Two of these join the ends of a row of three AAA cells to the leads of a toy transmitter, 400,000 a year. One touches a cell's plus pip. The other carries a soldered coil spring, 5.5 mm outside and 4.5 mm inside, and must locate it for soldering.

Datum: the ceiling of the battery bay, at its end wall. A slot there, 9.1 mm wide, 2 mm deep and 0.29 mm thick, is open downward and takes the part with a light squeeze. The cell's axis is 5.5 mm below the ceiling, and the door is 10.85 mm below. The pip, up to 3.8 mm across, comes to rest 1.3 mm from the wall. A hole in the wall behind gives access for soldering the lead.

The spring pushes with 3 to 5.5 N. Current stays under 0.3 A. Cells are changed often, and the contact must not come out with them.

The slot fixes the strip at 0.3 mm. I stamp a plate 9 x 10.5 mm from stainless spring steel 301 and plate it with nickel, so it makes good contact and takes solder.

The top edge presses into the slot. A barb at each side stands out 0.15 mm and bites 0.1 mm into the plastic. It tapers upward, so it goes in easily and resists being pulled out.

A tongue 2 mm wide is cut free in the middle and bent out at 30°. Its tip stands about 1.3 mm from the wall and meets the pip. At 5.5 N its root sees 5.5 x 2.4 / 0.03 = 440 MPa, well within hard-rolled 301. On the other contact the same tongue stands inside the spring's 4.5 mm bore, so one tool makes both. But alone it would locate the spring only roughly: the spring could shift about 1.1 mm upward, and beyond 5.5 - 2.75 - 2 = 0.75 mm it would strike the slot's mouth and keep the plate from going fully in. So four studs, 1 mm across and 0.15 mm high, stand round the spring. Each is 2.4 mm above or below the cell's axis and 2.4 mm to one side, so 3.39 mm from it, which leaves 3.39 - 2.75 - 0.5 = 0.14 mm beside the spring. Pressed flat for soldering, the spring can shift only about 0.2 mm up, down or sideways. The studs are sheared halfway through the strip, by a punch slightly wider than the die's hole, so that they don't break out. The bend's inner radius is four times the thickness, to keep the hard strip from cracking.

The part in CadQuery (millimetres):

```python
"""End contact. Origin at the middle of the plate's lower edge, 10.5 mm below the bay's ceiling.
The plate's back lies against the end wall at z = 0; y points up to the ceiling, and +z toward the cell."""

import math
import cadquery as cq

PLAY = 0.1
BITE = 0.1
STRIP, CONTACT_W, CONTACT_H, CONTACT_GRIP, CONTACT_BARB = 0.3, 9, 10.5, 2, 0.8  # contact plates
LEAF_W, LEAF_TIP, LEAF_ROOT, LEAF_ANGLE, LEAF_R, LEAF_GAP = 2, 1.6, 3.6, 30, 4 * STRIP, 0.6  # their lanced tongues
LEAF_L = LEAF_TIP + math.radians(LEAF_ANGLE) * (LEAF_R + STRIP / 2)
CELL_AXIS = CONTACT_H - 5.5
STUD_D, STUD_H, STUD_AT = 1, STRIP / 2, 2.4  # studs round the spring, this far from the cell's axis along x and y
END_ROWS = [0]
BARB_FOOT = CONTACT_H - CONTACT_GRIP + 0.4
rows = END_ROWS


def leaf_point(radius, angle, run=0):
    """Point on the leaf's bend at this radius and angle, then this far along the tangent."""
    a = math.radians(angle)
    return (
        LEAF_ROOT + radius * math.sin(a) + run * math.cos(a),
        STRIP + LEAF_R - radius * math.cos(a) + run * math.sin(a),
    )


width = CONTACT_W + rows[-1] - rows[0]
strip = (
    cq.Workplane("XY")
    .box(width, CONTACT_H, STRIP, centered=(True, False, False))
    .edges("|Z")
    .fillet(0.6)
)
for side in (1, -1):  # barbs bite into the ends of the slot
    edge = side * width / 2
    strip = strip.union(
        cq.Workplane("XY")
        .polyline([(edge - side, BARB_FOOT), (edge + side * (BITE + PLAY / 2), BARB_FOOT), (edge, BARB_FOOT + CONTACT_BARB)])
        .close()
        .extrude(STRIP)
    )

# half-sheared, they locate the spring for soldering
studs = (
    cq.Workplane("XY")
    .pushPoints([(x + dx, CELL_AXIS + dy) for x in rows for dx in (-STUD_AT, STUD_AT) for dy in (-STUD_AT, STUD_AT)])
    .circle(STUD_D / 2)
    .extrude(STRIP)
)
strip = strip.union(studs.translate((0, 0, STUD_H))).cut(studs.translate((0, 0, STUD_H - STRIP)))

for x in rows:
    root = cq.Workplane("XY", origin=(x, LEAF_ROOT - 0.4, 0))
    window = root.box(LEAF_W + 2 * LEAF_GAP, LEAF_L + 0.4 + LEAF_GAP, STRIP, centered=(True, False, False))
    tab = root.box(LEAF_W, 0.4, STRIP, centered=(True, False, False))
    leaf = (
        cq.Workplane("YZ", origin=(x, 0, 0))
        .moveTo(*leaf_point(LEAF_R + STRIP, 0))
        .threePointArc(leaf_point(LEAF_R + STRIP, LEAF_ANGLE / 2), leaf_point(LEAF_R + STRIP, LEAF_ANGLE))
        .lineTo(*leaf_point(LEAF_R + STRIP, LEAF_ANGLE, LEAF_TIP))
        .lineTo(*leaf_point(LEAF_R, LEAF_ANGLE, LEAF_TIP))
        .lineTo(*leaf_point(LEAF_R, LEAF_ANGLE))
        .threePointArc(leaf_point(LEAF_R, LEAF_ANGLE / 2), leaf_point(LEAF_R, 0))
        .close()
        .extrude(LEAF_W / 2, both=True)
    )
    strip = strip.cut(window).union(tab).union(leaf)

result = strip
```
